We need something to guide and hold down a slide-in battery inside a walking robot's torso. The pack is 148 wide, 32 high and 167 long, weighs 1.45 kg, and slides forward over a flat deck.

Take the deck's top as z 0, the pack's middle line as x 0 and its front end as y 0. Four M4 hexagon posts, 7 across flats, screw down into the deck at x ±83, y 35 and 87, and can clamp your part. They carry a computer shelf 45 mm above it, so the seats under them must be equal and flat.

Two foam pads, 120 × 14 × 1.5, press on the pack's top when squeezed to 1 mm. A connector ends just ahead of the pack, and a rear wall begins at y 155. Allow for 3 g while walking. It is dry inside, and we build 50 a year.

A hat section does the whole job in one piece: two walls guide the pack, the roof holds it down and the flanges go under the posts. At 50 a year I laser-cut and bend it from 5052, which takes a tight bend. At 3 g the pack lifts with 1.45 × 29.4 = 43 N, so 1 mm sheet is enough.

The inside is 149 mm wide, which leaves 0.5 mm each side of the pack. The roof's underside is 33 mm above the deck, so the pads are squeezed to 1 mm.

The flanges reach x ±90, 7 mm beyond the post centres, and their 4.5 mm holes give the posts some room to line up. The inside bend radius is one sheet thickness, which keeps the bend clear of the posts' hexagons. The tray is 142 mm long, from y 7 to 149, and stops short of both connector and rear wall. The flanges are bent first.

The part in CadQuery (millimetres):

```python
"""Battery tray. Here the deck's top lies at z 108 and the pack's front end at y -63."""

import cadquery as cq

SIDES = {"right": -1, "left": 1}
CLEAR = {2.5: 2.9, 3: 3.4, 4: 4.5, 5: 5.5}
DECK_Z = 108
BATTERY = (148, 167, 32)
BATTERY_PLAY = 0.5
TRAY_T, TRAY_Y, TRAY_FLANGE = 1, (-56, 86), 15
POST_X = 83
POSTS_Y = (-28, 24)


def both(points):
    return [*points, *[(-x, z) for x, z in reversed(points)]]


POSTS = [(hand * POST_X, y) for hand in SIDES.values() for y in POSTS_Y]

TRAY_X, TRAY_Z = BATTERY[0] / 2 + BATTERY_PLAY + TRAY_T / 2, DECK_Z + BATTERY[2] + 2 * BATTERY_PLAY + TRAY_T / 2


def bends(*heights):
    """Picks the edges of the bends at these heights, leaving out the flanges' ends."""
    return lambda e: abs(e.Center().x) < TRAY_X + TRAY_T and any(abs(e.Center().z - z) < 0.01 for z in heights)


outer_x, inner_x = TRAY_X + TRAY_T / 2, TRAY_X - TRAY_T / 2
top, flange_top = TRAY_Z + TRAY_T / 2, DECK_Z + TRAY_T
flange_x = TRAY_X + TRAY_FLANGE

upper = both([(flange_x, flange_top), (outer_x, flange_top), (outer_x, top)])
lower = both([(flange_x, DECK_Z), (inner_x, DECK_Z), (inner_x, top - TRAY_T)])

tray = (
    cq.Workplane("XZ", origin=(0, TRAY_Y[0], 0))
    .polyline(upper + lower[::-1])
    .close()
    .extrude(-(TRAY_Y[1] - TRAY_Y[0]))
)

# inside radii of one thickness, outside radii of two
tray = tray.edges("|Y").filter(bends(top - TRAY_T, flange_top)).fillet(TRAY_T)
tray = tray.edges("|Y").filter(bends(top, DECK_Z)).fillet(2 * TRAY_T)

holes = (
    cq.Workplane("XY", origin=(0, 0, DECK_Z))
    .pushPoints(POSTS)
    .circle(CLEAR[4] / 2)
    .extrude(TRAY_T)
)

result = tray.cut(holes)
```
